Datum: floor under the drive axle; x left, y rearward, z up, in mm.
- Front lower cover of a public-area cleaning robot; it meets obstacles first.
- Steel hoop inside, z 48–54, outer edge at x ±286.5 and y −538.5: it must take a 600 N bump after about 1 mm of give.
- Sensing edge, 24 high × 11 thick, goes outside in front of the hoop. A light strip, 26 × 3, runs round the front above it. Both leads enter at the left end; the edge's lead passes the hoop in a notch 8 wide and 10 deep at y −404.
- M5 threads: nose plate, top face z 108, at x ±118, y −474; floor plate, underside z 255, at x ±246, y −394.
- Lidar, 60 × 60 at y −462, reaches z 210. Ahead of y −460 it needs a free view from z 183 to the body's hem at 203.
- Two frame rails, x ±178 to ±184, stand between nose plate and floor plate from y −408 rearward.
- Rear skirt: starts at y −380, top at z 202.
- Side brush tufts leave underneath, up to z 25.
- Wet floor, knocks; 1,500 a year.

A part that is hit daily should flex and come back, so it is PC-ABS, injection moulded with a 4 mm wall. The lower wall stands about 1 mm in front of the steel hoop: light knocks stay in the plastic, and the 600 N goes into steel.

The wall starts at z 34, which clears the tufts by 9, and leans 1.5° so that the mould opens upright. A step 3.4 mm wide carries the light strip, so the 3 mm strip lies just inside the wall below it. The top ledge is at z 183 in front, for the lidar's view, and climbs to 202 between y −460 and −390 to meet the skirt. A large opening in the top clears the lidar and the frame rails.

Two wells take screws from above into the nose plate, and two hollow posts take them from below into the floor plate. The posts' holes are slots with 1.5 mm of extra length across the robot, for scatter in the moulded width. Two 6 mm lead holes are drilled.

CAD program (CadQuery, mm):

```python
"""Bumper."""

import math
import cadquery as cq

WALL = 4
SEAM = 1
DRAFT = 1
SHRINK_PLAY = 1.5  # extra length of the slots in both posts, half of it each way


def slab(y0, y1, z0=0, z1=1200):
    return cq.Workplane("XY", origin=(0, y0, z0)).box(800, y1 - y0, z1 - z0, centered=(True, False, False))


def peg(at, way, d0, d1, length):
    """A drafted round from at along way."""
    return cq.Solid.makeCone(d0 / 2, d1 / 2, length, cq.Vector(*at), cq.Vector(*way))


def funnel(at, w, h, r, length, taper):
    """A drafted opening of w x h upwards from at."""
    outline = cq.Sketch().rect(w, h).vertices().fillet(r)
    return cq.Workplane("XY", origin=at).placeSketch(outline).extrude(length, taper=taper)


def cored(outer, room, cuts):
    """A moulding: its outer body, less the room inside it and what is open."""
    shell = outer
    for cut in (*cuts, room):
        shell = shell.cut(cut)
    return shell


BASE_HALF, BASE_FRONT, BASE_REAR, BASE_Z, BASE_SEAM_Y = 292, -544, 312, 34, -380
BASE_CROWN, BASE_CORNER = 19, 105
STRIP_Z = 145
LEDGE_Z, SKIRT_TOP = 183, 202
FLOOR_Z = 255
NOSE_Z = 100
NOSE_T = 8
BUMPER_WELLS = [(s * 118, -474) for s in (-1, 1)]
BUMPER_POSTS = [(s * 246, -394) for s in (-1, 1)]
LEAD_HOLE = 6
BUMPER_LEADS = [(1, -420, 160), (1, -404, 47)]
LEDGE_RAMP = (BASE_SEAM_Y - 10, BASE_SEAM_Y - 80)


def base_plan(inset, z=0):
    half, front, rear = BASE_HALF - inset, BASE_FRONT + inset, BASE_REAR - inset
    crown_rise = BASE_CROWN * (half / BASE_HALF) ** 2
    outline = (
        cq.Workplane("XY")
        .moveTo(-half, front + crown_rise)
        .threePointArc((0, front), (half, front + crown_rise))
        .lineTo(half, rear)
        .lineTo(-half, rear)
        .close()
        .val()
    )
    plan = cq.Face.makeFromWires(outline)
    plan = plan.fillet2D(BASE_CORNER - inset, plan.Vertices())
    return plan.outerWire().moved(cq.Location(cq.Vector(0, 0, z)))


def base_band(inset, z0, z1, taper):
    plans = [base_plan(inset, z0), base_plan(inset + (z1 - z0) * math.tan(math.radians(taper)), z1)]
    return cq.Workplane(obj=cq.Solid.makeLoft(plans, True))


def post_slot(x, y):
    """The hole for a post's M5 screw: a slot across the robot, which takes up the scatter of the moulding's width."""
    return funnel((x, y, FLOOR_Z - 6), 5.7 + SHRINK_PLAY, 5.7, 2.5, 8, DRAFT)


def bumper_body(wall):
    """The bumper's outside, or the room in it: a step carries the light strip, and the ledge climbs to the hem behind the lidar's slit."""
    high, low = (LEDGE_RAMP[0], SKIRT_TOP - wall), (LEDGE_RAMP[1], LEDGE_Z - wall)
    profile = (
        cq.Workplane("YZ")
        .moveTo(*low)
        .lineTo(-600, LEDGE_Z - wall)
        .lineTo(-600, 0)
        .lineTo(-280 + wall, 0)
        .lineTo(-280 + wall, SKIRT_TOP - wall)
        .lineTo(*high)
        .spline([low], tangents=[(-1, 0), (-1, 0)], includeCurrent=True)
        .close()
        .extrude(400, both=True)
    )

    def on_rim(e):
        c = e.Center()
        return e.BoundingBox().zmin > LEDGE_Z - wall - 1 and c.y < -285 and (abs(c.x) > 100 or c.y < -500)

    return (
        base_band(5.8 + wall, STRIP_Z - 20, 230, 1.5)
        .intersect(profile)
        .edges()
        .filter(on_rim)
        .fillet(11 - wall)
        .union(base_band(wall, BASE_Z - wall, STRIP_Z - wall, 1.5))
    )


def bumper_form():
    well = lambda x, y, inside: peg((x, y, NOSE_Z + NOSE_T + WALL * inside), (0, 0, 1), 18 - 6 * inside, 21 - 6 * inside, 80)
    outer = bumper_body(0)
    room = bumper_body(WALL)
    for x, y in BUMPER_POSTS:
        outer = outer.union(peg((x, y, FLOOR_Z), (0, 0, -1), 17, 19.5, 74))
        room = room.union(peg((x, y, FLOOR_Z - WALL), (0, 0, -1), 11, 13.5, 74))
    for x, y in BUMPER_WELLS:
        outer = outer.cut(well(x, y, True))
        room = room.cut(well(x, y, False))

    # round the lidar and the frame rails
    half = [(100, -495), (102, -456), (134, -456), (136, -490), (200, -478), (230, -446), (230, -270)]
    plan = cq.Sketch().polygon([*half, *[(-x, y) for x, y in half[::-1]], half[0]]).vertices().fillet(6)
    opening = cq.Workplane("XY", origin=(0, 0, 170)).placeSketch(plan).extrude(40)

    holes = [peg((x, y, NOSE_Z + NOSE_T - 2), (0, 0, 1), 5.7, 5.5, 8) for x, y in BUMPER_WELLS] + [post_slot(x, y) for x, y in BUMPER_POSTS]
    return outer, room, [slab(BASE_SEAM_Y - SEAM / 2, 400), opening, *holes]


bumper = cored(*bumper_form())
for s, y, z in BUMPER_LEADS:
    bumper = bumper.cut(cq.Solid.makeCylinder(LEAD_HOLE / 2, 24, cq.Vector(s * (BASE_HALF + 2), y, z), cq.Vector(-s, 0, 0)))

result = bumper
```
